Two plain 20 mm shafts in a saw need a stop against endwise movement, at a place that is set during assembly. The same part serves both.

- On the shaft of a hand-turned worm it runs against a bronze washer of 32 mm outside diameter, and takes up to 1.1 kN of thrust.
- On a blade tensioning screw it runs against a flat steel plate and only holds the screw in place while it pushes the slackened tensioner back, a few hundred newtons.
- Each is set with 0.2 mm of end play.
- Room round either shaft: 50 mm diameter and 40 mm length.
- Hands and rags come near the turning shafts, so nothing may stick out.
- It must come off again for repair. Coolant mist.
- 800 a year, two to a saw.

A ring with one radial set screw can be put anywhere on a plain shaft and needs no groove or cross hole there. I turn it from C45 bright bar of 32 mm, the washer's diameter, so the outside needs no cut and the whole washer is backed.

The bore is 20.05 mm: it slides on by hand, yet the faces stay square to the shaft. That leaves a wall of 6 mm, which just hides an M6 x 6 set screw, so nothing catches a sleeve. The length of 14 mm puts 4 mm of metal on each side of the thread.

The screw's grip has to hold 1.1 kN of thrust; M6 should do so with a margin, but it is to be tested on the real shaft. Blackening is enough against mist.

The part in build123d (millimetres):

```python
"""Set collar."""

import math
from collections import namedtuple
from build123d import *

RIGHT = (1, 0, 0)
BACK = (0, 1, 0)
HERE = Location()
CUT = Mode.SUBTRACT
POINT = 0.3
SET_COLLAR = (32, 20.05, 14)


def aimed(point, way, at=HERE):
    """The place whose z runs along way."""
    return at * Plane(point, x_dir=RIGHT if abs(way[0]) < 1e-9 else BACK, z_dir=way).location


Thread = namedtuple("Thread", "pitch core hole head key flats bolt nut")
METRIC = {
    3: Thread(0.5, 2.5, 3.4, 5.5, 2.5, 5.5, 2, 2.4),
    4: Thread(0.7, 3.3, 4.5, 7, 3, 7, 2.8, 3.2),
    5: Thread(0.8, 4.2, 5.5, 8.5, 4, 8, 3.5, 4.7),
    6: Thread(1, 5, 6.6, 10, 5, 10, 4, 5.2),
    8: Thread(1.25, 6.8, 9, 13, 6, 13, 5.3, 6.8),
    10: Thread(1.5, 8.5, 11, 16, 8, 16, 6.4, 8.4),
    12: Thread(1.75, 10.2, 13.5, 18, 10, 18, 7.5, 10.8),
    16: Thread(2, 14, 17.5, 24, 14, 24, 10, 14.8),
    20: Thread(2.5, 17.5, 22, 30, 17, 30, 12.5, 18),
}


def outlined(plane, outline):
    """A sketch of corners (u, v) or (u, v, radius)."""
    with BuildSketch(plane) as sketch:
        Polygon(*[corner[:2] for corner in outline], align=None)
        for u, v, radius in [corner for corner in outline if len(corner) == 3]:
            fillet(sketch.vertices().sort_by_distance((u, v, 0))[0], radius)
    return sketch.sketch


def oblong(u, v, radius=0):
    return [(a, b, radius)[: 3 if radius else 2] for a, b in ((u[0], v[0]), (u[1], v[0]), (u[1], v[1]), (u[0], v[1]))]


def turned(profile, at=HERE, mode=Mode.ADD):
    """A profile of (diameter, z) or (diameter, z, radius), revolved about the z of at."""
    place = Plane(at)
    section = outlined(Plane(place.origin, x_dir=place.x_dir, z_dir=-place.y_dir), [(d / 2, *rest) for d, *rest in profile])
    revolve(section, Axis(place.origin, place.z_dir), mode=mode)


Bore = namedtuple("Bore", "at d depth tap pitch tap_depth reamed flat", defaults=[0, 0, 0, False, False])


def tap_hole(at, d, depth):
    return Bore(at, METRIC[d].core, depth + math.ceil(2 * METRIC[d].pitch), d, METRIC[d].pitch, depth)


def bored(*holes):
    for hole in holes:
        d, depth = (hole.d - 0.2, hole.depth + 1) if hole.reamed else (hole.d, hole.depth)
        mouth, step = (hole.d, hole.depth) if hole.reamed else (hole.tap, hole.tap_depth)
        upper = [(mouth, 0), (mouth, -step), (d, -step)] if mouth else [(d, 0)]
        turned([(0, 0), *upper, (d, -depth), (0, -depth - POINT * d * (not hole.flat))], hole.at, CUT)


def ring(outside, bore, length):
    with BuildPart() as piece:
        turned(oblong((bore, outside), (0, length)))
    return piece.part


SET_COLLAR_SCREW = tap_hole(aimed((0, SET_COLLAR[0] / 2, SET_COLLAR[2] / 2), BACK), 6, 7)

with BuildPart() as piece:
    add(ring(*SET_COLLAR))
    bored(SET_COLLAR_SCREW)

result = piece.part
```
